A helicopter's stabiliser bar turns with the rotor at 1,500 rpm and carries a paddle at each end. From its middle, it runs in two bearings of 4 mm bore, 26 mm out; outside each bearing a control arm sits from 27 to 34 mm and must not slip round, held by an M3 set screw at 30.5 mm, the two screws on opposite sides of the bar. Each paddle begins at 258 mm, has an M4 thread 15 mm inside it and a hole 26 mm deep, and is locked by a 2 mm nut against its inner end. Each paddle pulls outward with 300 N, and its air load reaches 5 N at about 318 mm.

Bending settles the material. Five newtons, 292 mm outside the bearing, make 1.46 N m, which is about 230 MPa in a 4 mm rod. Ordinary stainless would be near its yield; hard-drawn 301 is well below, and it doesn't rust. The pull adds only 300 / 8.8 = 34 MPa in the thread.

So the bar is plain 4 mm rod, which fits the bearings as it comes, cut to 564 mm. M4 threads 29 mm long at both ends reach through paddle and lock nut, with some to spare for setting the balance. A flat 0.4 mm deep and 6 long lies under each set screw, so the arms can't turn on the bar. The flats face opposite ways, like the screws, which also sets the arms in line with each other.

The model, in CadQuery:

```python
"""Flybar."""

import cadquery as cq

FLYBAR_D = 4
FLYBAR_ARM_Y = 27
FLYBAR_FLAT, FLYBAR_SCREW = (0.4, 6), FLYBAR_ARM_Y + 3.5  # depth and length of the flat under each arm's set screw
PADDLE_R = 258
PADDLE_GRIP = 24

depth, length = FLYBAR_FLAT

bar = cq.Workplane("XY").circle(FLYBAR_D / 2).extrude(PADDLE_R + PADDLE_GRIP, both=True)
for side in (1, -1):
    flat = cq.Workplane("XY").box(FLYBAR_D, 2 * FLYBAR_D, length)
    bar = bar.cut(flat.translate((side * (FLYBAR_D - depth), 0, side * FLYBAR_SCREW)))

result = bar
```
